A PVC strip curtain, 4 mm thick and 3.1 kg, hangs inside the 2 mm sheet covers of a machine's beam, and this part clamps it there from within. The covers turn a right-angled corner with a 68 mm inside radius. From the outer faces at that corner, the curtain runs 1780 mm along the side and 322 mm across the front. Tapping screws, 4.8 x 13, come from outside through cover and curtain: at 160, 550, 660, 1150 and 1720 mm along the side, and at 112 and 282 mm across the front, all at one height. The air is full of wood dust. One goes on each machine, 120 a year.

Screws alone would tear out of soft PVC, so a continuous strip has to spread their grip. I make it from 2 mm galvanised sheet, 35 mm high, laser-cut flat with its holes and rolled once at the corner.

The radius follows from the stack. The cover's inside is 68 mm and the curtain takes 4, so the strip's outside is 64 mm and its inside 62. It then presses the curtain evenly round the bend, where there is no screw.

The seven holes are 3.7 mm pilots on the strip's centre line. A 13 mm screw passes 2 mm of cover and 4 mm of curtain and still has 7 mm to cut its thread through the strip, so no nuts are needed inside the beam's cover.

The curtain's 30 N is little over 4 N a screw. Galvanised sheet needs no paint, which the curtain would rub off anyway.

The part in FreeCAD (millimetres):

```python
"""Beam curtain strip.

The origin is the middle of the curtain's room, not of the strip's. From it the covers' outer faces
at the corner lie at x = -162 and y = -891, and the strip's centre line at z = 139.
"""

import math
import FreeCAD as App
import Part
from FreeCAD import Vector

LEFT = Vector(-1, 0, 0)
FRONT = Vector(0, -1, 0)
PITCH = {4.8: 1.6}
PILOT = {4.8: 3.7}


class Span:
    """The room that a piece takes in the machine; the piece's origin is its middle."""

    def __init__(self, x, y, z):
        self.x, self.y, self.z = x, y, z
        self.mid = Vector(*(sum(ends) / 2 for ends in (x, y, z)))


SKIN_T = 2
BEAM = Span((-1990, -1690), (-20, 2270), (1290, 1690))
COLUMN_Y = (1690, 2190)
CURTAIN_T = 4
CURTAIN_Z = (912, 1235)
STRIP_Z = (1195, 1230)
FIXING_Z = sum(STRIP_Z) / 2
NOSE_COVER = Span((BEAM.x[0] - SKIN_T, -1645), (-100, 500), (1185, BEAM.z[1]))
SIDE_COVER = Span((BEAM.x[0] - SKIN_T, BEAM.x[0]), (NOSE_COVER.y[1] + 4, COLUMN_Y[0] - 10), NOSE_COVER.z)
NOSE_RADIUS = 68
BEAM_CURTAIN_LINE = [(BEAM.x[0], SIDE_COVER.y[1]), (BEAM.x[0], NOSE_COVER.y[0] + SKIN_T), (NOSE_COVER.x[1] - 25, NOSE_COVER.y[0] + SKIN_T)]
BEAM_CURTAIN = Span((BEAM.x[0], BEAM_CURTAIN_LINE[2][0]), (BEAM_CURTAIN_LINE[1][1], SIDE_COVER.y[1]), CURTAIN_Z)
SCREW_D, SCREW_LENGTH = 4.8, 13
BEAM_CURTAIN_SCREWS = [(Vector(NOSE_COVER.x[0], y, FIXING_Z), LEFT) for y in (60, 450, 560, 1050, 1620)] + [(Vector(x, NOSE_COVER.y[0], FIXING_Z), FRONT) for x in (-1880, -1710)]


def beside(line, gap, radius):
    """The points that run gap inside the line: its start, the bend's start, middle and end, and its end."""
    (_, rear), (left, front), (right, _) = line
    x, y, z = left + gap, front + gap, STRIP_Z[0]
    reach = radius * (1 - math.sqrt(0.5))
    return [
        Vector(x, rear, z),
        Vector(x, y + radius, z),
        Vector(x + reach, y + reach, z),
        Vector(x + radius, y, z),
        Vector(right, y, z),
    ]


def folded(line, gap, thickness, radius):
    """The section of a sheet that lies gap inside the line, with that inside radius."""
    near = beside(line, gap, radius + thickness)
    far = beside(line, gap + thickness, radius)
    edges = []
    for a, b, c, d, e in (near, far):
        edges += [
            Part.LineSegment(a, b).toShape(),
            Part.Arc(b, c, d).toShape(),
            Part.LineSegment(d, e).toShape(),
        ]
    edges.append(Part.LineSegment(near[0], far[0]).toShape())
    edges.append(Part.LineSegment(near[-1], far[-1]).toShape())
    return Part.Face(Part.Wire(Part.sortEdges(edges)[0]))


def tap(screws):
    """Pilot holes for the screws, three pitches deeper than their tips."""
    depth = SCREW_LENGTH + 3 * PITCH[SCREW_D]
    return [Part.makeCylinder(PILOT[SCREW_D] / 2, depth, seat, out * -1) for seat, out in screws]


def clamp_strip(span, line, radius, screws):
    section = folded(line, CURTAIN_T, SKIN_T, radius - CURTAIN_T - SKIN_T)
    strip = section.extrude(Vector(0, 0, STRIP_Z[1] - STRIP_Z[0]))
    strip = strip.cut(tap(screws))
    return strip.translated(span.mid * -1)


result = clamp_strip(BEAM_CURTAIN, BEAM_CURTAIN_LINE, NOSE_RADIUS, BEAM_CURTAIN_SCREWS)
Part.show(result)
```
